This strut props the foot of a crusher's swing jaw against the frame, and it is the machine's fuse. If steel gets into the feed, it must break before the jaw, shaft or frame does.

- Seats: two facing grooves of R50 in steel of 450 HB. Their bottoms are 390 mm apart, on a line that rises rearward at about 30°.
- Stop plates at the grooves' ends stand 470 mm apart.
- Bars beside the grooves leave 79 mm for the strut's thickness.
- Thrust: 600 kN at every turn, 275 times a minute, ten hours a day.
- Breaking load: about 1500 kN.
- The strut rocks by 5.5° in its grooves. They run dry, in grit.
- Only the space below is open, between side walls 680 mm apart. The jaw's spring-loaded tension rod, 24 mm thick, runs through it from front to rear, under the strut's middle. Broken pieces must drop out that way, and a new strut goes in from there within one shift.
- 60 a year.

A fuse should snap, not bend, so I cast the strut in grey iron GJL-300. Its weak place is a neck of 464 x 28 mm between ends 54 thick.

The hollow is cut from the upper face only, which puts the neck's middle 13 mm below the line of thrust. At 600 kN the bending gives 600 000 × 13 / (464 × 28² / 6) = 129 MPa and the direct compression 46. That leaves 82 MPa of tension on the underside, or an estimated 126 when rolling shifts the thrust; the iron endures about 130. The crack opens there, and the halves fold down out of the grooves. They may not fall clear: each is 464 mm wide, and beside the tension rod there is only 680 / 2 − 12 = 328, so a half can come to rest across the rod. The rod has to come out, its spring slackened first and the jaw propped, before a new strut goes in; a half that lies on it must be held up meanwhile. I estimate a break near 1500 kN, still to be tested.

Both faces of the neck are milled, since its thickness sets the breaking load.

The ends, induction-hardened against wear, are rounded to R30 and roll in the R50 grooves. The sides stay as cast, 3 mm from each stop.

CAD program (CadQuery, mm):

```python
"""Toggle plate. The overload fuse, about its middle: a straight strut whose milled neck endures 600 kN and snaps at about 1500, so that the halves fold down out of the grooves"""

from math import cos, radians, sin, tan
import cadquery as cq

DRAFT = 1.2
TOGGLE_L = 330
SEAT_L = 470
TOGGLE_R = 30
TOGGLE_END_T, TOGGLE_FLANK, TOGGLE_PARTING, TOGGLE_SIDE_PLAY = 54, 45, 23, 3  # its sides stay as cast
TOGGLE_NECK_T, TOGGLE_HOLLOW_R = 28, 250
TOGGLE_W = SEAT_L - 2 * TOGGLE_SIDE_PLAY


def slope(run, angle):
    return run * tan(radians(angle))


def toggle_plate():
    """+z is downward in the machine."""
    half = TOGGLE_END_T / 2

    # Each end from the side: two flanks, rounded to the radius that rolls
    tip = TOGGLE_L / 2 + TOGGLE_R
    heel = TOGGLE_L / 2 + TOGGLE_R / cos(radians(TOGGLE_FLANK)) - slope(half, TOGGLE_FLANK)
    arc_y = TOGGLE_L / 2 + TOGGLE_R * cos(radians(TOGGLE_FLANK))
    arc_z = TOGGLE_R * sin(radians(TOGGLE_FLANK))
    plate = (
        cq.Workplane("YZ")
        .moveTo(heel, -half)
        .lineTo(arc_y, -arc_z)
        .threePointArc((tip, 0), (arc_y, arc_z))
        .lineTo(heel, half)
        .lineTo(-heel, half)
        .lineTo(-arc_y, arc_z)
        .threePointArc((-tip, 0), (-arc_y, -arc_z))
        .lineTo(-heel, -half)
        .close()
        .extrude(TOGGLE_W, both=True)
    )

    # The hollow across the toggle's upper face
    hollow = (
        cq.Workplane("YZ")
        .center(0, half - TOGGLE_NECK_T - TOGGLE_HOLLOW_R)
        .circle(TOGGLE_HOLLOW_R)
        .extrude(TOGGLE_W, both=True)
    )

    # The sides, with draft both ways from the parting
    side = TOGGLE_W / 2
    high = TOGGLE_END_T
    lean = slope(high, DRAFT)
    flanks = (
        cq.Workplane("XZ", origin=(0, 0, TOGGLE_PARTING))
        .polyline([
            (-side, 0),
            (-side + lean, -high),
            (side - lean, -high),
            (side, 0),
            (side - lean, high),
            (-side + lean, high),
        ])
        .close()
        .extrude(TOGGLE_L, both=True)
    )

    return plate.cut(hollow).intersect(flanks)


result = toggle_plate()
```
